- Closes the battery bay at the tail of a small drone. Owners open it for every flight, without tools.
- Datum: the hinge axis, which runs across the craft; sizes in mm, "behind" is away from the craft.
- Opening: 22 wide, sill 11.35 below the axis, lower corners rounded by 4.4.
- Hinge slots at both ends of the opening: 2.0 wide, 24.8 from end to end. They are closed from below after the door is laid in.
- Catch: a sprung barb whose square front face stands 1.22 behind the axis; its top is 10.4 below the axis.
- Foam, 10 x 5, sticks to the inner face, centred 6.6 below the axis, and presses on the battery.
- Travel: 0 to 115°, where the frame above stops it.
- Closing push: up to 13 N.
- 50,000 a year.

Plate, pins and finger ledge can come from one ABS moulding parted through the pins, so there is no separate hinge wire.

The plate is 21.6 wide, which leaves at least 0.2 at each side, and 1.2 thick, so its outer face lies just inside the barb's. Its lower edge is 11.15 below the axis, 0.2 above the sill, and the barb overlaps it by 0.75. The lower corners have a radius of 4.2 to follow the opening.

The pins are 1.8 across and stand out 1.4 at each end, with chamfered tips. If both took the whole closing push, each would see 6.5 N at about 0.8 from the plate: 5.2 N·mm / 0.57 mm³ = 9 MPa, which is low for ABS. The knuckle is rounded behind so that the door can swing up.

A ledge 10.8 long stands out 1 mm on the outer face for a fingernail.

The model, in CadQuery:

```python
"""Battery door. Hangs from its pins, which lie on the x axis."""

import cadquery as cq

WALL = 1.0
LEAD_IN = 0.3
CELL_T = 8.5
CELL_Z = 5.25
HINGE_Z = 15.6
PIN_D = 1.8
PIN_L = 1.4
DOOR_W = 21.6
DOOR_T = 1.2
DOOR_R = 4.2
DOOR_PLAY = 0.2
SILL = 4.25
CELL_MIDDLE = CELL_Z + CELL_T / 2

low = SILL + DOOR_PLAY - HINGE_Z
door = (
    cq.Workplane("YZ")
    .moveTo(0, low)
    .lineTo(DOOR_T, low)
    .lineTo(DOOR_T, 0)
    .tangentArcPoint((0, DOOR_T), relative=False)
    .close()
    .extrude(DOOR_W / 2, both=True)
    .edges("|Y and <Z")
    .fillet(DOOR_R)
)

end = DOOR_W / 2 + PIN_L
pins = (
    cq.Workplane("XY")
    .polyline([
        (-end, 0),
        (-end, PIN_D / 2 - LEAD_IN),
        (-end + LEAD_IN, PIN_D / 2),
        (end - LEAD_IN, PIN_D / 2),
        (end, PIN_D / 2 - LEAD_IN),
        (end, 0),
    ])
    .close()
    .revolve(360, (0, 0, 0), (1, 0, 0))
)

# ledge for a fingernail
ledge = (
    cq.Workplane("XZ", origin=(0, DOOR_T, CELL_MIDDLE - HINGE_Z))
    .slot2D(DOOR_W / 2, DOOR_T)
    .extrude(-WALL)
)

result = door.union(pins).union(ledge)
```
